We need the plate that joins a hand-worked tool changer to a cobot's wrist. Datum: the axis and the plate's underside; angles anticlockwise seen from the wrist.

Above is an ISO 9409-1-50-4-M6 face: 31.5 mm recess, four M6 threads on a 50 mm circle at 45, 135, 225 and 315°, and a 6 mm pin hole at 180° on that circle. This plate goes on the wrist first, so its screw heads must stay above the underside.

Below comes the changer's body, with a 22 mm recess 2.5 deep. Three M5 screws reach 7.5 mm up on a 70 mm circle at 50, 180 and 310°, and a 4 mm dowel 5 mm up at 198°. Four bolt heads with 16 mm disc springs stand 4.7 mm up on a 41 mm circle at 10, 90, 190 and 270°.

It carries 18 kg and 45 N m. Room: 90 across, 14 between the faces. 500 a year, as light as is sensible.

Two sets of heads have to disappear inside this plate, so it becomes a shallow bell. A ring-shaped well, 6.5 mm deep, takes the 6 mm high M6 heads and the bolt heads, which stand 4.7 mm up. A 5.5 mm web above it takes the wrist screws and the pressed 6 mm pin. That makes 12 mm between the faces.

I turn it from a sawn slug of 6061, then pocket and drill it from below. The 31.48 mm spigot, 4 mm high, and the 21.98 mm pilot, 2 mm high, centre it with 0.02 mm of play.

At 80 mm across, 2.5 mm of metal stays outside the M5 threads. Between the screws and the dowel the well widens to 37 mm radius to save mass; where they sit, the wall stays full height, so each M5 screw has thread for its whole 7.5 mm. An 18 mm bore runs through the middle.

The model, in FreeCAD:

```python
"""Wrist adapter."""

import math
import FreeCAD as App
import Part
from FreeCAD import Vector

ISO_BOLT_R = 25
ISO_BOLT_ANGLES = (45, 135, 225, 315)
ISO_PIN_ANGLE = 180
ISO_PIN_D = 6
ISO_CENTRE_D = 31.5
PILOT_PLAY = 0.02
PRESS, SLIP = 0.02, 0.03
EDGE = 0.3
LEAD_IN = 0.5
POINT = 140  # carbide drills
CLEAR = {3: 3.4, 5: 5.5, 6: 6.6}
DOWEL_D = 4
DOWEL_DEPTH = 5
DOWEL_DRILLED = 6
SPARE = 0.5  # room beyond a dowel's free end
REAM_STOCK = 0.2
CENTRE_BORE = 18
STUD_R = 35
BODY_SCREW = 5
BODY_SCREW_ANGLES = (50, 180, 310)
TOP_PILOT_D = 22
TOP_DOWEL_ANGLE = 198
ADAPTER_D, ADAPTER_H, ADAPTER_EDGE = 80, 12, 1
SPIGOT_H, ADAPTER_PILOT_H = 4, 2
ADAPTER_WEB = 5.5
WELL_IN_R, WELL_OUT_R = 12, 31  # room for the wrist screws' heads and the disc springs
POCKET_R, POCKET_W = 32, 10
POCKET_SPANS = ((-33, 33), (67, 163), (214, 293))
WRIST_SCREW = 6


def polar(r, angle, z=0):
    return Vector(r * math.cos(math.radians(angle)), r * math.sin(math.radians(angle)), z)


def hole(part, pos, d, depth, point=None, mouth=0):
    """Cuts a hole upwards from pos, with a drill's point and a chamfered mouth if asked for."""
    part = part.cut(Part.makeCylinder(d / 2, depth, pos))
    if point:
        tip = d / 2 / math.tan(math.radians(point / 2))
        part = part.cut(Part.makeCone(d / 2, 0, tip, pos + Vector(0, 0, depth)))
    if mouth:
        part = part.cut(Part.makeCone(d / 2 + mouth, d / 2, mouth, pos))
    return part


def reamed(part, pos, d, depth, drilled):
    part = hole(part, pos, round(d) - REAM_STOCK, drilled, POINT)
    return hole(part, pos, d, depth, mouth=EDGE)


def arc_slot(r, width, start, end, height):
    """A slot along an arc about the origin, with round ends centred on the arc's ends."""
    w = width / 2
    middle = (start + end) / 2
    outer = Part.Arc(polar(r + w, start), polar(r + w, middle), polar(r + w, end))
    end_cap = Part.Arc(polar(r + w, end), polar(r, end) + polar(w, end + 90), polar(r - w, end))
    inner = Part.Arc(polar(r - w, end), polar(r - w, middle), polar(r - w, start))
    start_cap = Part.Arc(polar(r - w, start), polar(r, start) + polar(w, start - 90), polar(r + w, start))
    wire = Part.Wire([c.toShape() for c in (outer, end_cap, inner, start_cap)])
    return Part.Face(wire).extrude(Vector(0, 0, height))


def adapter_well(height):
    well = Part.makeCylinder(WELL_OUT_R, height).cut(Part.makeCylinder(WELL_IN_R, height))
    slots = [arc_slot(POCKET_R, POCKET_W, start, end, height) for start, end in POCKET_SPANS]
    return well.multiFuse(slots).removeSplitter()


spigot, pilot = ISO_CENTRE_D - PILOT_PLAY, TOP_PILOT_D - PILOT_PLAY
top, bottom = ADAPTER_H + SPIGOT_H, -ADAPTER_PILOT_H

# half section as (radius, height), with its chamfers
section = [
    (CENTRE_BORE / 2, bottom + LEAD_IN),
    (CENTRE_BORE / 2 + LEAD_IN, bottom),
    (pilot / 2 - LEAD_IN, bottom),
    (pilot / 2, bottom + LEAD_IN),
    (pilot / 2, 0),
    (ADAPTER_D / 2 - EDGE, 0),
    (ADAPTER_D / 2, EDGE),
    (ADAPTER_D / 2, ADAPTER_H - ADAPTER_EDGE),
    (ADAPTER_D / 2 - ADAPTER_EDGE, ADAPTER_H),
    (spigot / 2, ADAPTER_H),
    (spigot / 2, top - LEAD_IN),
    (spigot / 2 - LEAD_IN, top),
    (CENTRE_BORE / 2 + LEAD_IN, top),
    (CENTRE_BORE / 2, top - LEAD_IN),
]
points = [Vector(r, 0, z) for r, z in section]
profile = Part.Face(Part.makePolygon(points + points[:1]))
adapter = profile.revolve(Vector(0, 0, 0), Vector(0, 0, 1), 360)

adapter = adapter.cut(adapter_well(ADAPTER_H - ADAPTER_WEB))
for angle in ISO_BOLT_ANGLES:
    adapter = hole(adapter, polar(ISO_BOLT_R, angle), CLEAR[WRIST_SCREW], ADAPTER_H)
adapter = hole(adapter, polar(ISO_BOLT_R, ISO_PIN_ANGLE, ADAPTER_H - ADAPTER_WEB), ISO_PIN_D - PRESS, ADAPTER_WEB, mouth=EDGE)
for angle in BODY_SCREW_ANGLES:
    adapter = hole(adapter, polar(STUD_R, angle), BODY_SCREW, ADAPTER_H)
adapter = reamed(adapter, polar(STUD_R, TOP_DOWEL_ANGLE), DOWEL_D + SLIP, DOWEL_DEPTH + SPARE, DOWEL_DRILLED + SPARE)

result = adapter.removeSplitter()
Part.show(result)
```
